The car's signal harness plugs into a battery pack beside its blower. A guide on the blower's steel arm has to hold the pack's connector and lead the harness away. Sizes are from the blower's M6 stud, at the arm's top face; x points to the battery, y to the pack's far side.

- Arm: 2.66 mm thick, flat from x = -19 to 30 and y = -35 to 22. It has three 3.25 mm holes at (25, -21), (-11, -28) and (-11, -14).
- Stud: stays free for the blower.
- Connector: bears on an upright face at y = -41. Its snap peg, at x = 8 and 28 mm below the arm's top, needs a 5 mm hole and grips 3.8 mm.
- Harness: leaves past the arm's tip, away from the battery and turned 32° toward the far side. It is tied down over 60 mm.
- -30 to 50 °C.
- 200,000 a year.

Connector and harness both lie off the edge of the steel arm, so the guide is a small plate with two outgrowths. I mould it in PA6-GF30: glass fibre keeps the free end stiff, and the plastic can be staked hot.

The plate is 2 mm thick, and its back edge runs 6 mm short of the stud's axis. An M6 flange nut is 14.2 mm across, so the nut, and a blower foot that carries it fully, reach 7.1 mm from the axis: a straight edge would be 1.1 mm too close. The plate therefore has a notch of 9 mm radius round the stud's axis, which clears the nut and a round-ended foot of that size by 1.9 mm. The rib along the back edge starts beyond the notch. Three 3 mm studs go down through the arm's holes, and their ends are formed into heads 6 mm wide. That saves screws, and three points keep the guide from turning when someone pulls on the harness.

At the front the plate turns down into a wall for the connector. Round the peg's hole this wall is thickened to about 3.7 mm, because the peg grips 3.8 mm.

The harness lies on a cantilever about 63 mm long, set at 32°. It is an upturned channel 32 mm wide, with sides 12 and 7 mm deep that stiffen it. Slots 3.5 to 4 mm wide take the cable ties, the last one open at the tip.

CAD program (CadQuery, mm):

```python
"""Harness guide, in the battery pack's coordinates: the stud's axis is at x = -380, y = -71, and the arm's top face at z = 100."""

import math
import cadquery as cq

FINE_DRAFT = 0.5
SHUT_OFF = 3
ARM_T = 2.66
WALL = 2
ROOT = 0.8
THIN_ROOT = 0.5
CLIP_HOLE = 5
NEAR_ARM_Z = 100
NEAR_ARM_STUD, STUD_ROOM = (-380, -71), 9  # the radius kept free for the blower's nut and foot
STAKES, STAKE_D, STAKE_HEAD = [(-355, -92), (-391, -99), (-391, -85)], 3, (6, 1.4)  # they hold the harness guide
GUIDE_FRONT, GUIDE_BACK, GUIDE_TOP, GUIDE_RIM, GUIDE_KNEE, GUIDE_ANGLE = -112, -77, NEAR_ARM_Z + WALL, 82, (-401, -96), 32
GUIDE_FACE = [(-409, GUIDE_TOP), (-409, 81), (-392, 63), (-341, 63), (-343, GUIDE_TOP)]  # x, z; its right edge leans
GUIDE_ARM, GUIDE_SECTION = 72, [(-16, -12), (-15.7, 0, 3), (-1, 0, 4), (15.7, -10, 3), (16, -17)]  # length; across and height
GUIDE_SLOTS = [(24, 60, 5.5, 9), (12, 19, 5.5, 9), (52, 58, -10, -6), (65, 80, -5, -1.5)]  # for cable ties
GUIDE_RIBS = [(14, 62, -3.2, -2), (20, 70, -12.6, -11.4)]  # along the arm
CAR_PLUG = (-372, GUIDE_FRONT, 72)


def outline(plane, points):
    """A closed outline through corners (u, v) or (u, v, radius), the first of them sharp."""
    wire = cq.Workplane(plane).moveTo(*points[0])
    for before, here, after in zip(points, points[1:], [*points[2:], points[0]]):
        if len(here) == 2:
            wire = wire.lineTo(*here)
            continue
        p, radius = cq.Vector(here[:2]), here[2]
        a, b = (cq.Vector(before[:2]) - p).normalized(), (cq.Vector(after[:2]) - p).normalized()
        half = a.getAngle(b) / 2
        back = radius / math.tan(half)
        start, end = p + a * back, p + b * back
        middle = p + (a + b).normalized() * (radius / math.sin(half) - radius)
        wire = wire.lineTo(start.x, start.y).threePointArc((middle.x, middle.y), (end.x, end.y))
    return wire.close()


def bar(plane, u0, u1, v0, v1, height, radius):
    """An upright block with rounded corners."""
    block = cq.Workplane(plane).center((u0 + u1) / 2, (v0 + v1) / 2).rect(u1 - u0, v1 - v0).extrude(height)
    return block.edges("|Z").fillet(radius)


def beside(path, distance):
    """The path moved to its right, its bends concentric."""
    ways = [(cq.Vector(b[:2]) - cq.Vector(a[:2])).normalized() for a, b in zip(path, path[1:])]
    out = []
    for point, a, b in zip(path, [ways[0], *ways], [*ways, ways[-1]]):
        p = cq.Vector(point[:2]) + cq.Vector(a.y + b.y, -a.x - b.x) * (distance / (1 + a.dot(b)))
        out.append((p.x, p.y, *(r + distance * math.copysign(1, a.cross(b).z) for r in point[2:])))
    return out


def strip(path, thickness):
    """The section of a sheet that lies to the right of the path."""
    return [*path, *beside(path, thickness)[::-1]]


def at_x(x):
    return cq.Plane.named("YZ", (x, 0, 0))


def at_y(y):
    return cq.Plane.named("XZ", (0, y, 0))


def at_z(z):
    return cq.Plane.named("XY", (0, 0, z))


def guide_arm():
    angle = math.radians(180 - GUIDE_ANGLE)
    return cq.Plane((*GUIDE_KNEE, GUIDE_TOP), (math.cos(angle), math.sin(angle), 0), (0, 0, 1))


def guide_path():
    return [(GUIDE_FRONT, GUIDE_FACE[2][1]), (GUIDE_FRONT + 0.4, GUIDE_TOP, 5), (GUIDE_BACK, GUIDE_TOP)]


def guide_end():
    """The outline of the end wall, whose back edge leans."""
    return [*guide_path()[:2], (GUIDE_BACK + 5.3, GUIDE_TOP, 3), (GUIDE_BACK + 7.4, GUIDE_FACE[2][1])]


def along_guide_arm(section):
    """A section drawn out along the slanted arm, from the middle of the guide's end wall."""
    arm = guide_arm()
    prism = outline(cq.Plane(arm.origin, arm.yDir, arm.xDir), section).extrude(GUIDE_ARM + 1, both=True)
    reach = (
        cq.Workplane(arm)
        .workplane(offset=GUIDE_RIM - GUIDE_TOP)
        .rect(2 * GUIDE_ARM, GUIDE_ARM)
        .extrude(GUIDE_ARM, taper=SHUT_OFF)
    )
    indoors = (
        cq.Workplane("YZ", origin=(GUIDE_FACE[0][0] + WALL / 2, GUIDE_KNEE[1], GUIDE_TOP))
        .rect(200, 200)
        .extrude(100)
    )
    return prism.intersect(reach).cut(indoors)


def under_guide_arm():
    first, last, rim = GUIDE_SECTION[0], GUIDE_SECTION[-1], GUIDE_RIM - GUIDE_TOP
    return along_guide_arm([(first[0] - 0.5, rim), first, *beside(GUIDE_SECTION, WALL / 2), last, (last[0] + 0.5, rim)])


def guide_moulding():
    """The harness guide without its stakes."""
    left, back = GUIDE_FACE[0][0], GUIDE_BACK + 8
    guide = (
        outline(at_x(left), strip(guide_path(), WALL))
        .extrude(90)
        .intersect(outline(at_y(back), GUIDE_FACE).extrude(50))
    )
    end_wall = (
        outline(at_y(back), strip([(left - 0.3, GUIDE_RIM), (left, GUIDE_TOP + 1)], WALL))
        .extrude(50)
        .intersect(outline(at_x(left), guide_end()).extrude(2 * WALL, both=True))
    )
    # under the arm its draft runs the other way
    under_arm = (
        outline(
            at_y(back),
            [(left - 0.3, GUIDE_RIM), (left - 0.7, GUIDE_TOP), (left + 0.5, GUIDE_TOP), (left + 0.5, GUIDE_RIM)],
        )
        .extrude(50)
        .intersect(under_guide_arm())
    )
    guide = guide.union(end_wall).union(under_arm).union(along_guide_arm(strip(GUIDE_SECTION, WALL)))
    for slot in GUIDE_SLOTS:
        guide = guide.cut(bar(guide_arm(), *slot, -10, 1.5))

    # ribs across the top, with their roots; the back one starts beyond the stud's notch
    for start, y in ((-372, GUIDE_BACK - 2), (-386, GUIDE_FRONT + 7)):
        guide = guide.union(bar(at_z(GUIDE_TOP), start, -344, y - 0.6, y + 0.6, WALL, THIN_ROOT))
    guide = guide.edges(
        cq.selectors.BoxSelector(
            (-387, GUIDE_FRONT + 6, GUIDE_TOP - 0.1), (-343.5, GUIDE_BACK - 1, GUIDE_TOP + 0.1)
        )
    ).fillet(THIN_ROOT)
    for rib in GUIDE_RIBS:
        guide = guide.union(bar(guide_arm(), *rib, 1.2, THIN_ROOT))

    # pad behind the car plug, rooted in the front wall and its bend
    x = CAR_PLUG[0]
    drop = NEAR_ARM_Z - (CAR_PLUG[2] - 5)
    narrowing = 2 * drop * math.tan(math.radians(FINE_DRAFT))
    pad = (
        cq.Workplane("XY", origin=(x, GUIDE_FRONT + 2.8, NEAR_ARM_Z))
        .rect(10, 2.4)
        .workplane(offset=-drop)
        .rect(10 - narrowing, 2.4 - narrowing)
        .loft()
    )
    on_wall = cq.selectors.BoxSelector(
        (x - 6, GUIDE_FRONT + 1.5, CAR_PLUG[2] - 6), (x + 6, GUIDE_FRONT + 2.5, NEAR_ARM_Z - 3)
    )
    on_bend = cq.selectors.BoxSelector(
        (x - 6, GUIDE_FRONT + 1.5, NEAR_ARM_Z - 3), (x + 6, GUIDE_FRONT + 4.5, NEAR_ARM_Z - 0.1)
    )
    guide = guide.union(pad).edges(on_wall + on_bend).fillet(ROOT)

    # on both sides of the end wall
    guide = guide.edges(cq.selectors.NearestToPointSelector((left + WALL, GUIDE_BACK - 15, NEAR_ARM_Z))).fillet(ROOT)
    guide = guide.edges(cq.selectors.NearestToPointSelector((left - 0.7, GUIDE_BACK - 5, NEAR_ARM_Z))).fillet(THIN_ROOT)

    clip_hole = (
        cq.Workplane(at_y(GUIDE_FRONT)).center(CAR_PLUG[0], CAR_PLUG[2]).circle(CLIP_HOLE / 2).extrude(-2 * WALL)
    )
    stud_notch = cq.Workplane(at_z(NEAR_ARM_Z)).center(*NEAR_ARM_STUD).circle(STUD_ROOM).extrude(2 * WALL)
    return guide.cut(clip_hole).cut(stud_notch)


head, height = STAKE_HEAD
stakes = cq.Workplane(at_z(NEAR_ARM_Z)).pushPoints(STAKES).circle(STAKE_D / 2).extrude(-ARM_T)
heads = cq.Workplane(at_z(NEAR_ARM_Z - ARM_T)).pushPoints(STAKES).circle(head / 2).extrude(-height)

result = guide_moulding().union(stakes).union(heads)
```
